This is the upper part of a pool cleaner's lift-out filter: it keeps back dirt above 0.5 mm from 27 m³/h of water and carries 2 kg of wet debris by hand. From the hull's end face outward and the filter floor's top upward, it has 76 mm of depth up to 118 mm height, but 73 mm at four screw heads 95 mm up and where the hood leans in at 123 mm, and 56 mm above 125 mm. The walls stand 218 mm apart, 212 mm near the top, and an axle end on each side, 20 mm out and 43.5 mm up, leaves 207 mm between them. The hull's rim, 4.5 mm out, a screw ear 13 mm wide, 14 mm out, and an outlet tube 85 mm across, centred 32 mm behind the face, must be passed when lifting. A separate floor of 202 × 68.5 mm closes it from below with a 12 mm wide hook on each side, 49 mm out, which catches at 16.5 mm height. The hood's roof comes down to 200 mm height, 29 mm out, and should press the filter on to its seals; 2,000 a year.

An upturned cup with 2.2 mm walls suits a floor that comes off for emptying: the dirt falls straight out, and the mould's core draws the same way. PP resists chlorine, and a PP mesh can be welded to it.

The cup steps back above 123 mm to follow the hood. A flute 44 mm wide in its back passes ear and outlet tube. One large window in front and two behind hold about 295 cm² of open panes, so the flow passes at 0.25 m/s; slides in the mould form them.

The grip leaves 84 × 24 mm for four fingers. Its two horns reach the hood's roof, which so presses the filter down. On each side a lug catches the floor's hook, with a recess above it for the thumb.

The model, in CadQuery:

```python
"""Filter basket.

x runs across from the cleaner's middle, y along its travel, z up. The hull's end face lies at y = -119, with outward along -y, and the filter floor's top at z = 47.5.
"""

import math
import cadquery as cq

DRAFT = 1
FINE_DRAFT = 0.6
WALL = 3
SIDE_X = 125
ARCH_R = 1200
ROOF_Z = 260
BASE_Z = 40
FLOOR_Z = BASE_Z + WALL
GASKET_GAP = 2
FILTER_WALL, FILTER_X, FILTER_FRONT, FILTER_REAR = 2.2, 101, -193, -124.5
FILTER_FOOT = FLOOR_Z + GASKET_GAP
FILTER_Z, FILTER_STEP, FILTER_TOP, FILTER_UPPER_X, FILTER_UPPER_FRONT = FILTER_FOOT + 2.5, 171, 232, 96, -174
FLUTE_W, FLUTE_Y, THUMB_W = 44, -135, 22
GRIP_Y, GRIP_W, GRIP_SPAN, GRIP_T, GRIP_UNDER, SADDLE_Z = -148, 12, 84, 3.5, 241, 217
REAR_WINDOW_X, REAR_WINDOW, FRONT_WINDOW, WINDOW_Z = 56, (52, 150), (172, 104), 60
SNAP_Y = -168
SNAP_W = 12
SNAP_Z = 64
SNAP_LUG = 2
SIDES = (1, -1)


def lean(height, angle):
    return height * math.tan(math.radians(angle))


def facing(y, way):
    """A sketch plane across the travel that looks along +y or -y; its second axis is z."""
    return cq.Plane(origin=(0, y, 0), xDir=(-way, 0, 0), normal=(0, way, 0))


def slab(places, length, width, radius, z0, z1, draft=FINE_DRAFT):
    """Rounded blocks or pockets of that size at z0, which narrow toward z1."""
    way = 1 if z1 > z0 else -1
    sketch = cq.Sketch().push([(x, way * y) for x, y in places]).rect(length, width).reset()
    if radius:
        sketch = sketch.vertices().fillet(radius).reset()
    plane = cq.Plane(origin=(0, 0, z0), xDir=(1, 0, 0), normal=(0, 0, way))
    return cq.Workplane(plane).placeSketch(sketch).extrude(abs(z1 - z0), taper=draft)


def under_arch(top, inset=0.0):
    """All that lies under the arch of the hood's roof."""
    return cq.Workplane("YZ", origin=(0, 0, top - ARCH_R)).circle(ARCH_R - inset).extrude(2 * SIDE_X, both=True)


def flutes(places, length, width, inset, foot):
    """Recesses of that size at their foot, which run out upward."""
    grow = 2 * (inset + lean(FILTER_TOP - foot + inset, FINE_DRAFT))
    return slab(places, length + grow, width + grow, 0, FILTER_TOP, foot - inset)


def grip_opening(inset):
    """Room for four fingers under the grip; it widens upward and forward."""
    start = 2 * FILTER_FRONT - GRIP_Y - 10
    grow = inset + lean(GRIP_Y - start, FINE_DRAFT)
    corners = ((-1, SADDLE_Z - grow), (1, SADDLE_Z - grow), (1, GRIP_UNDER + grow), (-1, GRIP_UNDER + grow))
    return (
        cq.Workplane(facing(start, 1))
        .polyline([(s * (GRIP_SPAN / 2 + grow + lean(z - GRIP_UNDER, DRAFT)), z) for s, z in corners])
        .close()
        .extrude(FILTER_REAR + 5 - start, taper=FINE_DRAFT)
    )


def basket_body(inset):
    """An upturned cup that follows the hood; the flute behind passes the hull's ear and the outlet, those at the sides take a thumb."""
    lower = slab([(0, (FILTER_FRONT + FILTER_REAR) / 2)], 2 * (FILTER_X - inset), FILTER_REAR - FILTER_FRONT - 2 * inset, 8 - inset, FILTER_Z, FILTER_STEP - inset)
    upper = slab([(0, (FILTER_UPPER_FRONT + FILTER_REAR) / 2)], 2 * (FILTER_UPPER_X - inset), FILTER_REAR - FILTER_UPPER_FRONT - 2 * inset, 8 - inset, FILTER_Z, FILTER_TOP - inset)
    return (
        lower
        .cut(flutes([(s * (FILTER_UPPER_X + 10), SNAP_Y) for s in SIDES], 20, THUMB_W, inset, SNAP_Z))
        .union(upper)
        .cut(flutes([(0, FLUTE_Y + 15)], FLUTE_W, 30, inset, FILTER_Z))
        .cut(grip_opening(inset))
    )


def filter_windows():
    """Each window's plane on the basket's outer face, looking out, with its size and its panes."""
    windows = []
    for x, y, way, size, panes in (
        (0, FILTER_FRONT, -1, FRONT_WINDOW, (4, 2)),
        (REAR_WINDOW_X, FILTER_REAR, 1, REAR_WINDOW, (1, 4)),
        (-REAR_WINDOW_X, FILTER_REAR, 1, REAR_WINDOW, (1, 4)),
    ):
        wall = cq.Location(facing(y, way)) * cq.Location((x, FILTER_Z, 0)) * cq.Location((0, 0, 0), (1, 0, 0), -FINE_DRAFT)
        place = wall * cq.Location((0, WINDOW_Z - FILTER_Z + size[1] / 2, 0))
        windows.append((cq.Plane(place), size, panes))
    return windows


def make_filter_basket():
    # the hood bears on its two horns, and so presses the filter on to its gaskets
    grip = (
        slab([(0, GRIP_Y)], GRIP_SPAN + 2 * GRIP_T, GRIP_W, 0, FILTER_TOP, ROOF_Z)
        .intersect(under_arch(ROOF_Z, WALL))
        .cut(grip_opening(0))
        .cut(slab([(0, GRIP_Y)], GRIP_SPAN, 2 * GRIP_W, 0, ROOF_Z, GRIP_UNDER + GRIP_T))
    )
    basket = (
        basket_body(0)
        .union(grip)
        .union(slab([(s * FILTER_X, SNAP_Y) for s in SIDES], 2 * SNAP_LUG, SNAP_W + 2, 0, FILTER_Z, SNAP_Z))  # lugs for the floor's hooks
        .cut(basket_body(FILTER_WALL))
    )
    for plane, (width, height), (across, high) in filter_windows():
        panes = (
            cq.Sketch()
            .rarray((width + 5) / across, (height + 5) / high, across, high)
            .rect((width + 5) / across - 5, (height + 5) / high - 5)
            .reset()
            .vertices()
            .fillet(3)
            .reset()
        )
        basket = basket.cut(cq.Workplane(plane).placeSketch(panes).extrude(FILTER_WALL + 1, both=True))
    return basket


result = make_filter_basket()
```
